A stack of disc springs needs a core to keep it straight and to take its force to a jack screw below. Datum: the pocket floor of the ring that holds this part, heights upward.

What it meets:
- Holding ring: 14 mm hole through a 5 mm floor, in a pocket of 40.6 mm diameter. The part must stay in it during assembly.
- Springs: 13 discs, 40 mm outside, 20.4 bore, from +2 to +35. The lowest disc bears on its inner edge.
- M8 jack screw from below, its 6.8 mm flat tip ending at +2. The part must also hold the tip sideways.
- Pocket ceiling at +36, dropping to +35.4 when cold.

Force: up to 6.3 kN. It sits in hot oil. 3,600 are needed a year.

The screw tip presses with 6,300 / 36.3 = 174 MPa, and a disc edge bears on a narrow line. That calls for hardened and tempered steel, so I turn the guide from 42CrMo4 bar.

The 20 mm shank leaves 0.2 mm all round inside the discs. It ends at +33, so it guides nearly the whole stack and still clears the ceiling by 2.4 mm when cold.

A collar, 25 mm across and 2 thick, carries the lowest disc's inner edge. Its shear is 6,300 / (π × 20 × 2) = 50 MPa.

Below it, a 14.05 mm stub is pressed into the 14 mm hole and fills the 5 mm floor. A small chamfer starts it.

From the stub's end, an 8.5 mm recess goes 7 deep, up to +2. The screw pushes on solid steel there, and the recess wall keeps its tip from wandering.

The part in CadQuery (millimetres):

```python
"""Spring guide."""

import cadquery as cq

EDGE = 1.5  # chamfer of rims
RETAINER_Z = 126
SEAT_Z = 159
SEAT_T = 18
POCKET_DEPTH = 13
GUIDE_D = 20
GUIDE_L = 33
GUIDE_COLLAR_D = 25
GUIDE_COLLAR_T = 2
STUB_D = 14.05
STUB_L = SEAT_T - POCKET_DEPTH
JACK_L = 40
JACK_CLEAR_D = 8.5
JACK_RECESS_DEPTH = RETAINER_Z + JACK_L - SEAT_Z  # from the stub's end to the screw's tip; RETAINER_Z (under the screw's head) and SEAT_Z (the holding ring's underside) share a zero further down
PIN_CHAMFER = 0.5

result = (
    cq.Workplane("XY")
    .circle(GUIDE_D / 2)
    .extrude(GUIDE_L)
    .union(cq.Workplane("XY").circle(GUIDE_COLLAR_D / 2).extrude(GUIDE_COLLAR_T))
    .union(cq.Workplane("XY").circle(STUB_D / 2).extrude(-STUB_L))
    .faces(">Z")
    .edges()
    .chamfer(EDGE)
    .faces("<Z")
    .edges()
    .chamfer(PIN_CHAMFER)
    .faces("<Z")
    .workplane()
    .hole(JACK_CLEAR_D, JACK_RECESS_DEPTH)
)
```
